- Carries the push of a hand-turned screw through a bellows to the linkage of a vacuum gate valve.
- Datum: the linkage pin's axis, valve shut; distances run toward the handwheel.
- Linkage: a 6 mm thick link with a 7 mm eye radius, on an 8 mm pin that has 18.8 mm between head and clip.
- Bellows disc: 14 mm bore, underside at 21.5 mm; the joint must be leak-tight. The bellows' bore is 23 mm.
- Guide bush: 14 mm bore from 67.5 to 94.5 mm, with a keyway 5.07 mm wide that reaches 9.3 mm from the axis.
- Lead screw: 22 mm end face at 96 mm, with a 10 mm socket 10 mm deep and a 4 mm cross pin at 100.5 mm.
- Travel: 38.9 mm outward to open.
- Loads: 4 N·m, which must not reach the bellows, and 2 kN of push.
- Linkage end in vacuum at 150 °C, screw end in greased air.
- 400 a year.

The stem must push without twisting the bellows. It is turned from 22 mm bar in 304, which suits the vacuum and welds to the bellows' disc, then forked and keyseated on a mill.

- **Fork.** A 6.4 mm slot gives the link 0.2 mm on each side. Flats 18.4 mm apart suit the pin's 18.8 mm grip and leave two 6 mm cheeks. The pin presses on them with 2 kN / (2 × 6 × 8 mm²) = 21 MPa.
- **Shoulder.** The step from 22 to 13.95 mm seats the disc for welding.
- **Keyseat.** A 5 × 5 × 50 mm key sits 3 mm deep and slides in the bush, which takes the torque: 4 N·m / 8 mm = 500 N. With the valve open, 14 mm of the key is still in the bush.
- **Tenon.** 9.95 mm across and 9.5 mm long, it stops short of the socket's floor. The screw therefore pushes on the stem's shoulder, and the cross pin is spared the closing load.

CAD program (OpenSCAD, mm):

```openscad
// Stem. z runs toward the handwheel; the linkage pin's axis, the brief's datum, lies at z = -23.5.

$fn = 96;

PLAY = 0.05;
SIDE_PLAY = 0.2;
EDGE = 0.5;
MOUTH_X = -259;
PLATE_T = 15;
JOINT_X = MOUTH_X - PLATE_T;
BONNET_X = MOUTH_X - 2 * PLATE_T;
DRIVE_OFF = -54;
DISC_AT = -2;
// DIN 6885; it slides in the bush and keeps the thread's torque off the bellows
KEY = 5;
KEY_L = 50;
KEY_AT = 43;
KEY_SEAT = 3;
STEM_D = 14;
TENON_D = 10;
TENON_L = 9.5;
FORK_D = 22;
FORK_NOSE = 8;
FORK_SLOT = 19;
SCREW_AT = 72.5;
CROSS_PIN = 4;
CROSS_PIN_AT = 4.5;
OVER_CENTRE = 3;
LINK_T = 6;
ANCHOR_OFF = -82;
ANCHOR_H = 13;
UPPER_L = 146;
PUSH_HOLE = [24.5, 22];  // shut, the stem link lies in line with the stem
LOWER_L = 98;
WRIST_OFF = -10;
STEM_LINK_L = 22;
PIN_D = 8;
SLOT_W = LINK_T + 2 * SIDE_PLAY;
STACK = SLOT_W + 2 * LINK_T;
eps = 0.01;

function polar(length, angle) = length * [cos(angle), sin(angle)];
function heading(v) = atan2(v.y, v.x);
function turned(v, angle) = polar(norm(v), heading(v) + angle);

ANCHOR = [JOINT_X + ANCHOR_H, ANCHOR_OFF];
LOCKED = [UPPER_L, 0] + polar(LOWER_L, OVER_CENTRE);
WRIST = [ANCHOR.x + sqrt(pow(norm(LOCKED), 2) - pow(WRIST_OFF - ANCHOR_OFF, 2)), WRIST_OFF];

// The upper links' angle, and the places of push pin and stem pin.
SPAN = WRIST - ANCHOR;
SWING = acos((pow(UPPER_L, 2) + pow(norm(SPAN), 2) - pow(LOWER_L, 2)) / (2 * UPPER_L * norm(SPAN)));
SHUT_ANGLE = heading(SPAN) - SWING;
PUSH = ANCHOR + turned(PUSH_HOLE, SHUT_ANGLE);
FORK = [PUSH.x - sqrt(pow(STEM_LINK_L, 2) - pow(PUSH.y - DRIVE_OFF, 2)), DRIVE_OFF];
FORK_AT = BONNET_X - FORK.x;

tip = FORK_AT - FORK_NOSE;
top = SCREW_AT + TENON_L;

// As it lies in the stem.
module stem_key() {
    translate([STEM_D / 2 - KEY_SEAT, 0, KEY_AT])
        rotate([90, 0, 90])
            linear_extrude(KEY)
                hull()
                    for (s = [-1, 1])
                        translate([0, s * (KEY_L - KEY) / 2])
                            circle(d = KEY);
}

module blank() {
    stem_r = (STEM_D - PLAY) / 2;
    tenon_r = (TENON_D - PLAY) / 2;
    rotate_extrude()
        polygon([
            [0, tip],
            [FORK_D / 2, tip],
            [FORK_D / 2, DISC_AT],
            [stem_r, DISC_AT],
            [stem_r, SCREW_AT],
            [tenon_r, SCREW_AT],
            [tenon_r, top - EDGE],
            [tenon_r - EDGE, top],
            [0, top]
        ]);
}

module fork_cut(y, width) {
    translate([-FORK_D / 2 - 1, y - width / 2, tip - eps])
        cube([FORK_D + 2, width, FORK_SLOT + eps]);
}

module cross_hole(d, z) {
    translate([0, 0, z])
        rotate([90, 0, 0])
            cylinder(d = d, h = FORK_D + 2, center = true);
}

module stem() {
    difference() {
        blank();
        fork_cut(0, SLOT_W);
        for (s = [-1, 1])
            fork_cut(s * (STACK + FORK_D) / 2, FORK_D);
        cross_hole(PIN_D, FORK_AT);
        cross_hole(CROSS_PIN, SCREW_AT + CROSS_PIN_AT);
        stem_key();
    }
}

stem();
```
